This is the rear roof of a robotic stapler's housing, and it carries the motor pack. Datum: housing nose on the shaft axis, x rearward, z up, in mm.

- It runs from the front cover's joint at x = 49.5 to x = 110, and down to the base at z = −16.
- The frame's top is at z = 11.8, flat at (52, ±8.5), with 2.55 holes at (99.8, ±8.2). M2 threads stand at (72.5, ±29.5), z = 9.5.
- The pack slides on from behind along a rail 16 wide, top at z = 20, and hooks under its edges. It reacts up to 0.3 N m.
- Its drivers need 8 mm ways at y = ±15.5, z = 6.4; a Luer collar needs 12.5 on the axis.
- Two steel catches, 2 thick, lie at z = −1, with 2 mm holes at (54, ±35.3) and (61.5, ±34.6).

Washed, steamed at 134 °C; 1,000 a year.

PPSU stands repeated steam, and moulding forms rail, bosses and studs in one piece. Walls are 2 mm, thinned to about 1.05 mm behind the finger rests, with 1° of draft, and the main inside corners are rounded about 1 mm.

The pack's downward push should not go through the screws. Four pads stand on the frame ahead of the screws and behind them, and two 2.5 mm pegs at x = 99.8 locate the cover. On a 16 mm rail, 0.3 N m is a couple of about 19 N. The pads only push, so the screws still hold the cover down: tipping on one side's pads, it pulls on the far screw, 38 mm away, with at most about 8 N, which an M2 screw holds easily.

The grooves under the rail's edges widen toward the rear, so a slide can draw out that way; the same slide forms the driver and Luer openings. The finger rest in each flank is closed at its upper edge and about 0.8 mm deep there, so neither half of the mould can draw it: each flank needs a side slide of its own. Two prongs on each side reach 5.5 mm behind the cover and guide the pack on.

The front joint leans 3°, so the mould's halves shut off on a slope instead of rubbing.

Each catch drops over two 1.9 mm studs, which are then staked into 3 mm heads. That needs no small screws.

The model, in CadQuery:

```python
"""Rear cover."""

from math import cos, radians, sin, tan
import cadquery as cq

WALL, DRAFT, SHUT_OFF = 2, 1, 3  # the covers' seam leans by the angle at which the halves of a mould shut on each other
INSIDE_R, GROOVE_R, PRONG_R = WALL / 2, 0.6, 0.8  # inside corners of the mouldings, of the rail's grooves and at the prongs
COVER_BOTTOM, COVER_TOP, COVER_L, COVER_SEAM, COVER_W = -16, 14, 110, 49.5, 35
SCOOP = (43, 66, 27)  # from, to, half width
RAIL_TOP, RAIL_W, RAIL_HEAD_W = 20, 8, 11.5
HUMP_Y, HUMP_Z, HUMP_R, HUMP_X, ROOF_MARGIN = 16.5, 6.8, 9.5, 53, 1.5
GUARD_TOP, LEDGE_TOP, CATCH_T = 4, -1, 2
CATCH_PEGS, PEG_D, PEG_HEAD = ((54, 35.3), (61.5, 34.6)), 1.9, (3, 0.7)
REAR_SCREW, SCREW_SEAT = (72.5, 29.5), 12.2
WING_SEAM, SEAM_LINE = ((COVER_SEAM - 1, 22.9), (93, 28.3), (93, COVER_W)), (0.4, 0.3)
FLANK_FLUTE, FLUTE_D = (84.5, 35.9), 4.2
FRAME_TOP = 11.8
EAR_TOP = 9.5
COVER_PADS, COVER_PEG = ((52, 8.5), (99.8, 8.2)), (2.5, 3.5)
OUTER_MODULE, RING_TEETH, GEAR_TEETH, COUPLER_ANGLE = 0.5, 50, 17, 22.5
COUPLER_R = OUTER_MODULE * (RING_TEETH + GEAR_TEETH) / 2
COUPLER_Y, COUPLER_Z = COUPLER_R * cos(radians(COUPLER_ANGLE)), COUPLER_R * sin(radians(COUPLER_ANGLE))


def outline(corners, plane=cq.Plane.XY()):
    """A wire through (u, v) corners; a third number rounds that corner."""
    points = [cq.Vector(*c[:2]) for c in corners]
    face = cq.Face.makeFromWires(cq.Wire.makePolygon(points, close=True))
    for point, corner in zip(points, corners):
        if len(corner) > 2 and corner[2] > 0:
            vertex = min(face.Vertices(), key=lambda v: (v.Center() - point).Length)
            face = face.fillet2D(corner[2], [vertex])
    return face.outerWire().moved(plane.location)


def both_sides(half):
    """Corners on the +v side, and their mirror images."""
    return half + [(c[0], -c[1], *c[2:]) for c in reversed(half)]


def block(x, y, z):
    """A box between the given limits."""
    return cq.Solid.makeBox(x[1] - x[0], y[1] - y[0], z[1] - z[0], cq.Vector(x[0], y[0], z[0]))


def rod(d, start, end):
    """A cylinder from one point to another."""
    way = cq.Vector(*end) - cq.Vector(*start)
    return cq.Solid.makeCylinder(d / 2, way.Length, cq.Vector(*start), way)


def drafted(corners, z0, z1, draft=DRAFT):
    """A prism that narrows from z0 toward z1."""
    ends = ((corners, z0), (inset(corners, abs(z1 - z0) * tan(radians(draft)), 0.1), z1))
    return cq.Solid.makeLoft([outline(plan, cq.Plane.XY((0, 0, z))) for plan, z in ends], True)


def cone(d, x, y, z0, z1, draft=DRAFT):
    """A round boss or core pin that narrows from z0 toward z1."""
    h = abs(z1 - z0)
    return cq.Solid.makeCone(d / 2, d / 2 - h * tan(radians(draft)), h, cq.Vector(x, y, z0), cq.Vector(0, 0, z1 - z0))


def blunt(solid, radius=INSIDE_R):
    """A prism or boss with the edges of its top rounded."""
    return cq.Workplane(obj=solid).faces(">Z").edges().fillet(radius)


def inset(corners, by, least=0.8):
    """The corners of an outline moved inward, their radii with them."""
    points = [cq.Vector(*c[:2]) for c in corners]
    hand = 1 if sum(a.cross(b).z for a, b in zip(points, points[1:] + points[:1])) > 0 else -1
    moved = []
    for k, corner in enumerate(corners):
        a, b = (points[k] - points[k - 1]).normalized(), (points[(k + 1) % len(points)] - points[k]).normalized()
        at = points[k] + cq.Vector(-a.y - b.y, a.x + b.x) * (hand * by / (1 + a.dot(b)))
        convex = a.cross(b).z * hand > 0
        moved.append((at.x, at.y, max(corner[2] - (by if convex else -by), least)) if len(corner) > 2 else (at.x, at.y))
    return moved


COVER_PLAN = both_sides([(0, 22, 16), (33, COVER_W, 20), (SCOOP[0], COVER_W, 1.5), (SCOOP[0] + 0.5, SCOOP[2], 4), (SCOOP[1] - 0.5, SCOOP[2], 4), (SCOOP[1], COVER_W, 1.5), (COVER_L, COVER_W, 1.5)])
RAIL_PLAN = both_sides([(4.5, RAIL_HEAD_W, 2), (17, RAIL_HEAD_W, 1), (17, RAIL_W, 1.2), (COVER_L - 1, RAIL_W, 1)])
ROOM_R = INSIDE_R + 0.6  # a core's upright corners at its foot, which the draft narrows toward its top
RAIL_ROOM = both_sides([(6.7, RAIL_HEAD_W - WALL, ROOM_R), (15, RAIL_HEAD_W - WALL, ROOM_R), (15, RAIL_W - WALL, 1), (COVER_SEAM + 8, RAIL_W - WALL, 3),
                        (COVER_SEAM + 11, RAIL_W - 3.5, 3), (COVER_L - 4, RAIL_W - 3.5, ROOM_R)])
REAR_GUARD = [(SCOOP[1] + 0.3, 29), (SCOOP[1] + 0.3, 45.5, 1.2), (73, 45.5, 1.5), (82, 29)]
LEDGE = [(51, 21), (51, 38.6, 1.5), (58, 38.6), (SCOOP[1] + 5, 35.9), (SCOOP[1] + 5, 21)]
DOME = (58, 26.5, 13, 5)  # x, y, diameter, top
SEAM = cq.Plane((COVER_SEAM, 0, 0), (0, 1, 0), (cos(radians(SHUT_OFF)), 0, sin(radians(SHUT_OFF))))


def sided(corners, side):
    return [(c[0], side * c[1], *c[2:]) for c in corners]


def hump(side, radius, start, end, blend=0):
    """The tunnel over a coupler shaft, led in by a cone."""
    length = end - start
    body = (
        cq.Workplane("XY", origin=(start, side * HUMP_Y, HUMP_Z))
        .polyline([(0, 0), (0, radius - 2.5), (3.5, radius), (length, radius), (length, 0)])
        .close()
        .revolve(360, (0, 0, 0), (1, 0, 0))
    )
    if blend:
        body = body.edges("%CIRCLE and (not <X)").fillet(blend)
    return body.intersect(block((0, COVER_L + 5), (-COVER_W, COVER_W), (COVER_TOP - WALL - 0.5, RAIL_TOP)))


def cover_room():
    """All that the cover's cores form, before the bosses."""
    under = COVER_BOTTOM - 1
    room = blunt(drafted(inset(COVER_PLAN, WALL, ROOM_R), under, COVER_TOP - WALL))
    room = room.union(blunt(drafted(RAIL_ROOM, COVER_TOP - WALL - 1, RAIL_TOP - WALL)))
    for side in (-1, 1):
        room = room.union(hump(side, HUMP_R - WALL, HUMP_X + 1.5, COVER_L - 4, INSIDE_R))
        for plan, top in ((REAR_GUARD, GUARD_TOP), (inset(LEDGE, 0.1), LEDGE_TOP)):
            room = room.union(blunt(drafted(sided(inset(plan, WALL, ROOM_R), side), under, top - WALL)))
        room = room.union(blunt(cone(DOME[2] - 2 * WALL, DOME[0], side * DOME[1], LEDGE_TOP - 4, DOME[3] - WALL - 0.5)))
    return room


def cover_ports():
    """Ways for the motor pack's two drivers and the collar of a Luer lock."""
    return [rod(d, (COVER_L - 4, y, z), (COVER_L + 8, y, z)) for d, y, z in ((8, -COUPLER_Y, COUPLER_Z), (8, COUPLER_Y, COUPLER_Z), (12.5, 0, 0))]


def rail_groove(side):
    """The motor pack hooks under both edges of the rail."""
    ends = [outline([(side * y, z0, GROOVE_R), (side * (RAIL_W + 1.5), z0), (side * (RAIL_W + 1.5), z1), (side * y, z1, GROOVE_R)], cq.Plane.YZ((x, 0, 0)))
            for x, y, z0, z1 in ((63, RAIL_W - 1, COVER_TOP + 0.6, COVER_TOP + 3), (COVER_L + 2, RAIL_W - 1.5, COVER_TOP + 0.1, COVER_TOP + 3.5))]
    return cq.Solid.makeLoft(ends, True)


def finger_rest(side):
    return cq.Workplane("XZ", origin=(97, side * (COVER_W - 1.2), 3.5)).slot2D(21, 12).extrude(-side * 4)


def wing_seam(side):
    """A shallow groove that marks off one wing of the rear cover; the roof is in one piece under it."""
    width, depth = SEAM_LINE
    return cq.Workplane("XY", origin=(0, 0, COVER_TOP - depth)).polyline(sided(WING_SEAM, side)).offset2D(width / 2).extrude(1)


def flank_flute(side):
    return cone(FLUTE_D, FLANK_FLUTE[0], side * FLANK_FLUTE[1], COVER_TOP + 1, COVER_BOTTOM - 1)


def screw_way(side):
    """Recess and hole of a cover screw."""
    x, y = REAR_SCREW
    return [rod(4.5, (x, side * y, SCREW_SEAT), (x, side * y, COVER_TOP + 1)), cone(2.6, x, side * y, SCREW_SEAT, EAR_TOP, 0.5)]


def cover_crest():
    """The rail and the two tunnels on a piece of the roof, blended into it as far as its rounded edge."""
    rail = blunt(drafted(RAIL_PLAN, COVER_TOP - 1, RAIL_TOP), radius=0.6)
    crest = cq.Workplane(obj=block((0, COVER_L + 5), (-COVER_W, COVER_W), (COVER_TOP - 1, COVER_TOP))).union(rail)
    for side in (-1, 1):
        crest = crest.union(hump(side, HUMP_R, HUMP_X, COVER_L + 2))
    roof = [face for face in crest.faces("|Z").vals() if abs(face.Center().z - COVER_TOP) < 0.1][0]
    feet = [edge for wire in roof.innerWires() for edge in wire.Edges() if edge.Center().x < COVER_L + 1]
    crest = crest.newObject(feet).fillet(INSIDE_R)
    crest = crest.intersect(cq.Solid.extrudeLinear(outline(inset(COVER_PLAN, ROOF_MARGIN)), [], cq.Vector(0, 0, RAIL_TOP + 1)))
    return crest.union(rail.intersect(block((COVER_L - ROOF_MARGIN, COVER_L), (-COVER_W, COVER_W), (0, RAIL_TOP + 1))))


def whole_cover():
    cover = blunt(drafted(COVER_PLAN, COVER_BOTTOM, COVER_TOP), radius=0.9).union(cover_crest())
    for side in (-1, 1):
        cover = cover.union(drafted(sided(REAR_GUARD, side), COVER_BOTTOM, GUARD_TOP))
        cover = cover.union(drafted(sided(LEDGE, side), COVER_BOTTOM, LEDGE_TOP))
        for x, y in ((54, 38.7), (58, 38.7), (62, 37.9)):  # grip ribs
            cover = cover.union(cone(2.4, x, side * y, COVER_BOTTOM, LEDGE_TOP - 0.5))
        cover = cover.union(blunt(cone(DOME[2], DOME[0], side * DOME[1], LEDGE_TOP - 1, DOME[3]), radius=3.5))
        for y0, y1 in ((20.2, 23.2), (COVER_W - 3.3, COVER_W - 0.3)):  # prongs that guide the motor pack
            prong = [(COVER_L - 2, y0), (COVER_L + 5.5, y0, PRONG_R), (COVER_L + 5.5, y1, PRONG_R), (COVER_L - 2, y1)]
            cover = cover.union(drafted(sided(prong, side), COVER_BOTTOM, COVER_TOP - 1, 0.5))
    roots = [edge for edge in cover.edges().vals()
             if COVER_L - 0.5 <= edge.Center().x <= COVER_L and abs(edge.Center().y) <= COVER_W - 2 and abs(edge.tangentAt(0.5).z) > 0.9]
    cover = cover.newObject(roots).fillet(PRONG_R)  # the prongs' roots
    cover = cover.cut(cover_room())
    for side in (-1, 1):
        cover = cover.union(cone(6.4, REAR_SCREW[0], side * REAR_SCREW[1], COVER_TOP - 1, EAR_TOP))
    for port in cover_ports():
        cover = cover.cut(port)
    for side in (-1, 1):
        for tool in (*screw_way(side), rail_groove(side), finger_rest(side), flank_flute(side)):
            cover = cover.cut(tool)
    return cover


def cover_feet():
    """The rear cover carries the motor pack: it stands on the frame ahead of its screws and behind them, and two pegs locate it there.."""
    (d, length), (x, y) = COVER_PEG, COVER_PADS[1]
    pads = [rod(d + 1.3, (*at, FRAME_TOP), (*at, COVER_TOP - 1)) for side in (-1, 1) for at in sided(COVER_PADS, side)]
    return pads + [cone(d, x, side * y, FRAME_TOP, FRAME_TOP - length) for side in (-1, 1)]


def rear_cover():
    """The rear cover with the heads of the catches' studs staked."""
    (d, h), top = PEG_HEAD, LEDGE_TOP + CATCH_T
    cover = whole_cover().intersect(cq.Workplane(SEAM).workplane(offset=0.1).rect(200, 200).extrude(100))
    for side in (-1, 1):
        cover = cover.cut(wing_seam(side))
    for foot in cover_feet():
        cover = cover.union(foot)
    for x, y in sided(CATCH_PEGS, -1) + sided(CATCH_PEGS, 1):
        cover = cover.union(rod(PEG_D, (x, y, LEDGE_TOP - 1), (x, y, top)))
        cover = cover.union(rod(d, (x, y, top), (x, y, top + h)))
    return cover


result = rear_cover()
```
